A child lifts this lid on a toy robot's head to drop in foam discs. Datum in mm: the hinge axis on the mid-plane; f forward, h up.

- Opening: 46 wide. At its sides and back the helmet has a rim raised by 0.6. The front edge, at about f 80, h 3.6, carries the shut lid. The lid continues the domed helmet, whose top is at h 19.
- Hinge: slots 4.3 high on the axis, from x ±8.5 to ±11.9, beside a notch 17.1 wide. They are open in front: they slide over the pegs from behind when the head is closed, and fixed fins then keep the pegs in. An edge 3.2 below the axis stops the lid at 100°.
- A fixed nose, 3.6 wide, points rearward at h −0.6, with its tip at f 54. It must hold the lid shut until it is lifted by hand.
- The tray for the discs lies at h 0, with a gap round the nose, 8.2 wide, that reaches back to f 51.8 and is open below.
- A press of 111 N acts on top at f 34.
- 100,000 a year.

With 111 N at f 34, the front edge takes 47 N and the hinge 64 N. The lid is therefore a domed shell, about 1.8 mm thick, with one cross rib and three lengthwise ribs under it. The ribs run toward the hinge, so they also help when the open lid is pushed against its stop. The press is to be tested.

I mould it in ABS in one piece with its pegs and its catch, which saves a hinge pin and a spring. The pegs are 4 mm across. At 32 N each they are sheared by 2.5 MPa.

The catch is a tongue 7 mm wide, hanging from the crown. It is 1.25 mm thick at its free end and, with its draft, about 1.55 mm at its root. A window in it snaps over the nose, which bites 1 mm. With about 16 mm of free length and a mean thickness of 1.4 mm the strain is 1.5 × 1.4 × 1/16² = 0.8 %, which ABS bears repeatedly, and about 3 N bends it.

The lid has 0.2 mm of play in its opening and stands 1.1 mm proud of the helmet, which leaves 0.5 mm over the raised rim.

The part in FreeCAD (millimetres):

```python
"""Crown lid. Forward is -y and up is +z; the hinge axis, the brief's datum, lies at y 34, z 284.5."""

import math
import FreeCAD as App
import Part
from FreeCAD import Vector


def both(half):
    """A symmetric outline from its half on the positive side."""
    return [*half, *((-p[0], *p[1:]) for p in half[::-1])]


def oblong(u0, u1, v0, v1):
    return [(u0, v0), (u1, v0), (u1, v1), (u0, v1)]


DRAFT = 0.8
FAR = 150  # beyond any piece
HEAD_SEAM = 8.0
HELMET = ((228, 43, 52, 2.8), (240, 45, 56, 2.9), (255, 46, 59, 3), (270, 44.5, 59.5, 3.1), (283, 40.5, 58.5, 3.2), (287, 38, 54, 2.8), (293, 32, 46, 2.4), (299, 23, 34, 2.2), (302.5, 12, 19, 2), (303.5, 6, 9, 2))
HELMET_BACK = tuple((z, half, depth, 2.3) for (z, half, *_), depth in zip(HELMET, (36, 39, 41, 39, 34.5, 32, 26.5, 19, 10, 5)))  # depths
LID_HALF, LID_FRONT_Z, LID_HINGE, LID_TAIL = 23.0, 287.4, (34.0, 284.5), 8.0  # hinge and tail
LID_PEG, LID_STOP, LID_NOTCH = 4.0, 3.65, 292.5  # its pegs; the edge that stops it, under the hinge; the top of the notch for its tail
MAGAZINE_TOP = 283.0
CATCH_Y = -21.0
CATCH_Z = MAGAZINE_TOP + 0.9
CATCH_W = 7.0


def spot(axis, u, v, s):
    """The point at s along the axis. Across y, (u, v) is (x, z); across z, (x, y)."""
    return Vector(u, s, v) if axis == "y" else Vector(u, v, s)


def contour(outline, axis, s, grow=0.0):
    """A closed wire at s along the axis, through corners (u, v) or (u, v, radius), moved outward by grow."""
    corners = [Vector(p[0], p[1], 0) for p in outline]
    sense = math.copysign(1, sum(a.cross(b).z for a, b in zip(corners, corners[1:] + corners[:1])))
    runs = []
    for k, p in enumerate(corners):
        a = (p - corners[k - 1]).normalize()
        b = (corners[(k + 1) % len(corners)] - p).normalize()
        turn = math.atan2(a.cross(b).z, a.dot(b))
        p = p + Vector(a.y + b.y, -a.x - b.x, 0) * (sense * grow / (1 + a.dot(b)))
        if len(outline[k]) > 2:
            r = max(outline[k][2] + grow * sense * math.copysign(1, turn), 0.15)
            leg = r * math.tan(abs(turn) / 2)
            runs.append([p - a * leg, p + (b - a).normalize() * (r / math.cos(turn / 2) - r), p + b * leg])
        else:
            runs.append([p])
    runs = [[spot(axis, p.x, p.y, s) for p in run] for run in runs]
    edges = []
    for run, after in zip(runs, runs[1:] + runs[:1]):
        if len(run) == 3:
            edges.append(Part.Arc(*run).toShape())
        if (run[-1] - after[0]).Length > 1e-5:
            edges.append(Part.LineSegment(run[-1], after[0]).toShape())
    return Part.Wire(edges)


def prism(axis, outline, a, b, draft, grow=0.0, true_at=None):
    """An outline drawn from a to b along the axis, narrowing by the draft."""
    lean = math.tan(math.radians(draft)) * math.copysign(1, b - a)
    start = a if true_at is None else true_at
    ends = [contour(outline, axis, s, grow - lean * (s - start)) for s in (a, b)]
    return Part.makeLoft(ends, True, True)


def block(x=(-FAR, FAR), y=(-FAR, FAR), z=(-FAR, 3 * FAR)):
    return Part.makeBox(*(abs(b - a) for a, b in (x, y, z)), Vector(min(x), min(y), min(z)))


def running(steps):
    """The running total of the steps, from 0."""
    run = [0]
    for step in steps:
        run.append(run[-1] + step)
    return run


def eased(rows, count):
    """Rows at even steps, on curves that pass through the given rows and never overshoot them."""
    steps = [math.hypot(b[0] - a[0], max(abs(b[1] - a[1]), abs(b[2] - a[2]))) for a, b in zip(rows, rows[1:])]
    rates = [[(v - u) / h for u, v in zip(a, b)] for a, b, h in zip(rows, rows[1:], steps)]
    slopes = [rates[0], *([2 * p * q / (p + q) if p * q > 0 else 0 for p, q in zip(a, b)] for a, b in zip(rates, rates[1:])), rates[-1]]
    run, out = running(steps), []
    for i in range(count):
        s = i * run[-1] / (count - 1)
        k = min(sum(v <= s for v in run), len(steps)) - 1
        t, h = (s - run[k]) / steps[k], steps[k]
        out.append([(1 + 2 * t) * (1 - t) ** 2 * a + t * (1 - t) ** 2 * h * p + t * t * (3 - 2 * t) * b + t * t * (t - 1) * h * q for a, b, p, q in zip(rows[k], rows[k + 1], slopes[k], slopes[k + 1])])
    return out


def arch(half, high, n, lean):
    """Seventeen points evenly along a half section: n = 2 is an ellipse, more is fuller."""
    turns = [k * math.pi / 200 for k in range(101)]
    fine = [(half * abs(math.cos(t)) ** (2 / n) * (1 - lean * math.sin(t) ** (2 / n) * high / half), high * math.sin(t) ** (2 / n)) for t in turns]
    fine.append((0, high + 1e-6))
    run = running(math.dist(a, b) for a, b in zip(fine, fine[1:]))
    side = []
    for k in range(8):
        s = run[-1] * k / 8
        i = sum(v <= s for v in run) - 1
        side.append(tuple(a + (b - a) * (s - run[i]) / (run[i + 1] - run[i]) for a, b in zip(fine[i], fine[i + 1])))
    return [*side, fine[-1], *((-u, h) for u, h in side[::-1])]


def head_side(way, past=0.0):
    return block(y=(HEAD_SEAM - way * past, HEAD_SEAM + way * FAR))


def skin(rows, way, grow=0.0, past=0.0, count=20):
    """One side of a sculpted body, lofted along z and drafted toward the pull, -y or +y by way.
    Rows are (station, half width, height over the parting, fullness).
    grow moves the surface outward; past lets the body reach beyond the parting."""
    lean = math.tan(math.radians(2))
    rows = eased(rows, count)
    middle, reach = (rows[0][0] + rows[-1][0]) / 2, (rows[-1][0] - rows[0][0]) / 2

    def station(s, h):
        return s - lean * h * (s - middle) / reach

    grid = [[Vector(station(s, h), u, h) for u, h in arch(half, high, n, lean)] for s, half, high, n in rows]
    wires = []
    for i, row in enumerate(grid):
        before, after = grid[max(i - 1, 0)], grid[min(i + 1, count - 1)]
        ways = [row[min(j + 1, 16)] - row[max(j - 1, 0)] for j in range(17)]
        points = [p + w.cross(b - a).normalize() * grow for p, w, a, b in zip(row, ways, before, after)]
        for j in (0, 16):
            points[j] = Vector(points[j].x, points[j].y, 0)
        stubs = [points[j] - Vector(0, (points[k].y - points[j].y) / points[k].z * 0.5, 1) * max(points[k].z, past + 0.6) for j, k in ((0, 1), (16, 15))]
        points = [stubs[0], *points, stubs[1]]
        if i in (0, count - 1):
            points = [Vector(station(rows[i][0], p.z) + (grow if i else -grow), p.y, p.z) for p in points]
        points = [Vector(p.y, HEAD_SEAM + way * p.z, p.x) for p in points]
        curve = Part.BSplineCurve()
        curve.interpolate(Points=points, Parameters=[float(k) for k in range(19)])
        wires.append(Part.Wire([curve.toShape(), Part.LineSegment(points[-1], points[0]).toShape()]))
    return Part.makeLoft(wires, True, False, False, 8).common(head_side(way, past))


def lid_opening(way, grow=0.0):
    """The opening in the crown, drawn along the pull of each shell."""
    low = [(LID_HALF, LID_FRONT_Z, 1)] if way < 0 else [(LID_TAIL + 0.9, LID_HINGE[1] - LID_STOP), (LID_TAIL + 0.9, LID_NOTCH), (LID_HALF, 295)]
    return prism("y", both([*low, (LID_HALF, 315)]), HEAD_SEAM - way * 2, HEAD_SEAM + way * 60, DRAFT, grow, HEAD_SEAM)


def crown(grow):
    return skin(HELMET, -1, grow).fuse(skin(HELMET_BACK, 1, grow))


(y, z), half = LID_HINGE, LID_PEG / 2 - 0.1
fit = [lid_opening(way, -0.2).common(head_side(way)) for way in (-1, 1)]
lid = crown(1.1).common(fit[0].fuse(fit[1]).cut([prism("z", oblong(-30, 30, y + half, 60), z, 305, -0.6), block(z=(0, LID_FRONT_Z + 1))]))

# hollow before and behind a cross rib
rib = prism("z", oblong(-30, 30, HEAD_SEAM - 0.5, HEAD_SEAM + 0.5), 285, 305, -DRAFT)
tail = prism("z", oblong(-20, 20, y - LID_PEG / 2 - 0.05, 50), z, 300, -1)
lid = lid.cut([skin(HELMET, -1, -0.7).cut(rib), skin(HELMET_BACK, 1, -0.7).cut([rib, tail])])
lid = lid.cut(skin(HELMET, -1, -2.2, 1.5))

# ribs carry a hand that leans on the shut lid, or pushes the open one against its stop
side_view = [(-35, 290), (0, 294.5), (14, 294.5), (y - 4, z + 0.2), (y, z + 0.2), (y, 310), (-35, 310), (-35, 290)]
side_view = Part.Face(Part.makePolygon([Vector(-20, v, w) for v, w in side_view])).extrude(Vector(40, 0, 0))
rib_room = crown(0.3).fuse(block(y=(y - 6, y), z=(z, z + 5)))
ribs = []
for x, start in ((-7.4, -34), (0, -14), (7.4, -34)):
    ribs.append(prism("z", oblong(x - 0.55, x + 0.55, start, y - 0.5), z, 305, -0.6).common(side_view).common(rib_room))
lid = lid.fuse(ribs)

# a springy tongue, whose window snaps over the fixed nose
tongue = prism("z", oblong(-CATCH_W / 2, CATCH_W / 2, CATCH_Y, CATCH_Y + 1.25), CATCH_Z - 2.8, 302, -0.5)
lid = lid.fuse(tongue.common(crown(0.2).fuse(block(z=(270, 290)))))
lid = lid.cut(block((1.3 - CATCH_W / 2, CATCH_W / 2 - 1.3), (CATCH_Y - 1, CATCH_Y + 2), (CATCH_Z - 1.1, CATCH_Z + 1.8)))

# tail and hinge pegs
lid = lid.fuse(tail.common(prism("z", oblong(-LID_TAIL - 0.38, LID_TAIL + 0.38, 0, y + half), z, LID_FRONT_Z + 1, 0.6)))
lid = lid.cut([prism("z", oblong(x0, x1, y - LID_PEG / 2 - 0.2, 60), z, 305, -0.6) for x0, x1 in ((LID_TAIL + 0.38, 30), (-30, -LID_TAIL - 0.38))])
lid = lid.fuse(Part.makeCylinder(LID_PEG / 2, 2 * (LID_TAIL + 3.5), Vector(-LID_TAIL - 3.5, y, z), Vector(1, 0, 0)))

result = lid.removeSplitter()
Part.show(result)
```
